The lift-off door of an outdoor transformer case turns on two fixed upright pins, 5 in diameter, and each needs a bracket on the case's left wall, 600 a year in all. The pins' common axis lies 11.9 outside the wall and 24 behind the case's mouth; the brackets' tops, 101 and 338 above the case's underside, each carry a bronze washer 9 across on which the door's own knuckle rests, and the pins stand 40 and 32 above them. The door with its fittings weighs about 65 N, with its centre 341 from the axis, so when open it pulls sideways on each pin with 65 × 341/237 = 94 N.

What is asked is a firm socket for a thin pin, close to a sheet wall, in air that rusts plain steel. The leaf is laser cut from 2.5 mm 316 sheet, and one end is curled into a knuckle. The other end is welded edge-on to the wall, so it needs no screw holes through a case that must stay hose-tight.

The knuckle's bore is 5.2, into which the 5 mm pin slides before it is welded. The curl goes round 290°, and the opening that is left narrows to about 0.9, far too little for the pin. Its rim, 10.2 across, supports nearly all of the washer.

The leaf is 48 high, so it holds more of the pin than stands out above. Spread over that height, the open door's pull bends the leaf at the wall by 94 × 11.9/(48 × 2.5²/6) = 22 N/mm². But the door's knuckle pulls on the pin above the leaf. Taken halfway up the longer pin's free end, the pull acts 20 above the leaf and 44 above its middle, and the leaf's top edge then sees up to 22.4 × (1 + 6 × 44/48) = 145 N/mm². 316 yields at about 205, so the leaf holds the open door, but has little to spare for anyone who leans on it.

The part in CadQuery (millimetres):

```python
"""Case leaf, upright as fitted; the origin is on the pin's axis at the leaf's lower end, 48 below its top, and x runs toward the wall."""

import math
import cadquery as cq

SHEET = 2
CASE_W = 660
FLANGE = 13
SIDE_Y = CASE_W / 2
DOOR_PLAY, HINGE_ROOM = 2, 2  # round the gasket flange, and more where the hinge leaves pass it
MOUTH_W = CASE_W + 2 * FLANGE
DOOR_Y = -HINGE_ROOM / 2
DOOR_W = MOUTH_W + 2 * (DOOR_PLAY + SHEET) + HINGE_ROOM
LEAF_T = 2.5
LEAF_H = 48
KNUCKLE_BORE = 5.2
KNUCKLE_CURL = 290
KNUCKLE_R = KNUCKLE_BORE / 2 + LEAF_T
HINGE_Y = DOOR_Y - DOOR_W / 2 + SHEET + KNUCKLE_R


def on_curl(r, turn):
    """A point of the knuckle, turned clockwise from where the leaf meets it."""
    a = math.radians(-90 - turn)
    return (r * math.cos(a), r * math.sin(a))


length = -HINGE_Y - SIDE_Y

result = (
    cq.Workplane("XY")
    .moveTo(0, -KNUCKLE_R)
    .lineTo(length, -KNUCKLE_R)
    .lineTo(length, -KNUCKLE_BORE / 2)
    .lineTo(0, -KNUCKLE_BORE / 2)
    .threePointArc(on_curl(KNUCKLE_BORE / 2, KNUCKLE_CURL / 2), on_curl(KNUCKLE_BORE / 2, KNUCKLE_CURL))
    .lineTo(*on_curl(KNUCKLE_R, KNUCKLE_CURL))
    .threePointArc(on_curl(KNUCKLE_R, KNUCKLE_CURL / 2), (0, -KNUCKLE_R))
    .close()
    .extrude(LEAF_H)
)
```
